Where a drone's plug-in wing meets its body, a 2 mm gap runs round a wing section 440 mm long and 79 mm deep, and air must not leak through it. The part stays on the body's flat plywood end rib when the wing is removed. Inside the outline, the gap is crossed by a 25 mm tube, an electrical plug and two pins with 14 mm collars. The tightest collar is centred 60 mm ahead of the trailing edge, where the section is only 24 mm deep. A sprung catch holds the wing on, so the latched joint may be pushed apart with no more than 20 N. The catch has 0.4 mm of play: the foam's push opens the latched gap to 2.4 mm, and the catch snaps in at 2.1 mm. Yearly need: 400, for outdoor use.

The push on the wing is pressure times area, so a full-face gasket is out. A strip 3 mm wide round the outline has only about 2,800 mm² and should press with some 15 N; that figure depends on the foam and is to be measured.

The foam is 3 mm thick in a nominal gap of 2 mm, because the latched gap opens to 2.4 mm. Foam of 2.5 mm would keep only 0.1 mm of squeeze there, too little to take up small errors in both ribs, and would leak; 3 mm keeps 0.6 mm. It is a very soft EPDM sealing foam, which stands the weather and must give that much under 7 kPa at most, which is 20 N on 2,800 mm². As the catch snaps in at 2.1 mm, the squeeze is 0.9 mm and the push half as much again, some 23 N. The narrow strip also stays about 1.6 mm clear of the collar near the trailing edge.

At the ends a 3 mm ring would be hard to handle and bond, so it is left solid over the last 6 mm at the nose and about 23 mm at the tail. It is laser-cut flat from sheet, which needs no die, and glued to the body's rib.

CAD program (CadQuery, mm):

```python
"""Joint seal. The dark seam between body and panel: a narrow draught strip, which presses with 15 N on the latched panel and with some 23 N as it latches.
It lies flat: x runs forward from the trailing edge, y up from 200 mm below it, and z across the gap."""

import math
import cadquery as cq

JOINT, SEAM, SEAL_T, TIP, HALF_SPAN = 280, 2, 3, 1400, 1600  # the latched seam opens to 2.4, which leaves the foam 0.6 of squeeze
ROOT = JOINT + SEAM
SKIN = 0.8
BOND = 0.1
STRAIGHT = 800  # from here to the tip cap the panel is a straight taper
REFLEX = 0.9  # share of the chord at which the mean line dips under it
WING_ROWS = [
    (0, 612, -100, 231, 198, 114, 13),
    (70, 584, -91, 232, 198, 111, 13),
    (140, 531, -67, 234, 198, 104, 12),
    (210, 480, -35, 236, 199, 93, 10),
    (JOINT, 440, 0, 237, 200, 79, 9),
    (380, 401, 37, 237, 204, 59, 7),
    (480, 371, 57, 235, 209, 44, 6),
    (620, 330, 62, 229, 212, 31, 4),
    (STRAIGHT, 276, 40, 219, 211, 24, 3),
    (TIP, 96, -72, 184, 192, 15, 1),
    (1520, 55, -94, 177, 187, 12, 1),
    (1575, 14, -104, 175, 184, 8, 0),
    (HALF_SPAN, -30, -108, 177, 182, 4, 0),
]
SPANS, *COLUMNS = zip(*WING_ROWS)
SEAL_W = 3


def slopes(column):
    """Slopes of a spline through one column of the rows: level on the centreline, straight along the elevon."""
    gaps = [b - a for a, b in zip(SPANS, SPANS[1:])]
    rates = [(b - a) / gap for a, b, gap in zip(column, column[1:], gaps)]
    out, straight = [0, *rates[1:], 1.3 * rates[-1]], SPANS.index(STRAIGHT)
    out[straight + 1] = rates[straight]
    for k in [k for k in range(1, len(gaps)) if k - straight not in (0, 1)] * 30:
        out[k] = (gaps[k] * (3 * rates[k - 1] - out[k - 1]) + gaps[k - 1] * (3 * rates[k] - out[k + 1])) / (2 * (gaps[k - 1] + gaps[k]))
    return out


SLOPES = [slopes(column) for column in COLUMNS]


def station(x):
    """The row at any x."""
    k = min(sum(span <= abs(x) for span in SPANS), len(SPANS) - 1) - 1
    gap = SPANS[k + 1] - SPANS[k]
    t = (abs(x) - SPANS[k]) / gap
    return [c[k] + t * t * (3 - 2 * t) * (c[k + 1] - c[k]) + gap * t * (1 - t) * ((1 - t) * m[k] - t * m[k + 1]) for c, m in zip(COLUMNS, SLOPES)]


def half_thickness(s):
    """The NACA four-digit form at the share s of the chord, for a thickness of 1."""
    return 5 * (0.2969 * math.sqrt(s) - 0.126 * s - 0.3516 * s**2 + 0.2843 * s**3 - 0.1036 * s**4)


def foil(x, u):
    """A point of the skins' inner face; u is 0 at the leading edge, and 1 or -1 at the trailing edge above or below."""
    y0, y1, z0, z1, thick, camber = station(x)
    s = u * u
    mean = camber * 7 * s * (1 - s) * (1 - s / REFLEX)
    return y0 + (y1 - y0) * s, z0 + (z1 - z0) * s + mean + math.copysign(thick * half_thickness(s), u)


def skin_point(x, u, lift=0.0):
    """The same point, lifted outward square to the skin and kept in its section; the trailing edge is trimmed upright."""
    (y, z), (yu, zu), (yv, zv), (yx, zx) = foil(x, u), foil(x, min(u + 1e-5, 1)), foil(x, max(u - 1e-5, -1)), foil(x + 0.01, u)
    run = math.hypot(yu - yv, zu - zv)
    ny, nz = (zu - zv) / run, (yv - yu) / run
    lift *= math.hypot(1, ((yx - y) * ny + (zx - z) * nz) / 0.01)
    return x, y + lift * ny * (1 - u**6), z + lift * nz


def share(x, y, side, lift=0.0):
    """The u of the place above (side 1) or below (side -1) a point of the plan."""
    low, high = 0.0, 1.0
    for _ in range(26):
        mid = (low + high) / 2
        low, high = (mid, high) if skin_point(x, side * mid, lift)[1] > y else (low, mid)
    return side * low


def height(x, y, side, lift=0.0):
    return skin_point(x, share(x, y, side, lift), lift)[2]


def steps(first, last, count):
    return [first + (last - first) * k / count for k in range(count + 1)]


def inside(places, side, lift=-BOND):
    """How far a square-cut edge over these places of the plan may reach toward a skin."""
    return side * min(side * height(x, y, side, lift) for x, y in places)


def plate_face(marks, places, top=-BOND, bottom=-BOND):
    """The outline of an upright plate between the skins; places(mark) gives both faces of the plate at a mark along it."""
    upper, lower = ([(m, inside(places(m), side, lift)) for m in marks] for side, lift in ((1, top), (-1, bottom)))
    return cq.Workplane("XY").spline(lower).lineTo(*upper[-1]).spline(upper[::-1]).close()


def rib_face(x, thick, back=None, front=None, lift=-BOND):
    faces = (x - thick / 2, x + thick / 2)
    nose, tail = min(station(f)[0] for f in faces), max(station(f)[1] for f in faces)
    back, front = tail + 16 if back is None else back, front or nose - 2
    return plate_face([nose - r * r for r in steps(math.sqrt(nose - back), math.sqrt(nose - front), 24)], lambda y: [(f, y) for f in faces], lift, lift)


x = JOINT + SEAM / 2
seal = rib_face(x, SEAM, station(ROOT)[1], station(ROOT)[0], SKIN).extrude(SEAL_T / 2, both=True)
opening = rib_face(x, SEAM, 24, station(ROOT)[0] - 6, SKIN - SEAL_W).extrude(SEAL_T / 2, both=True)

result = seal.cut(opening)
```
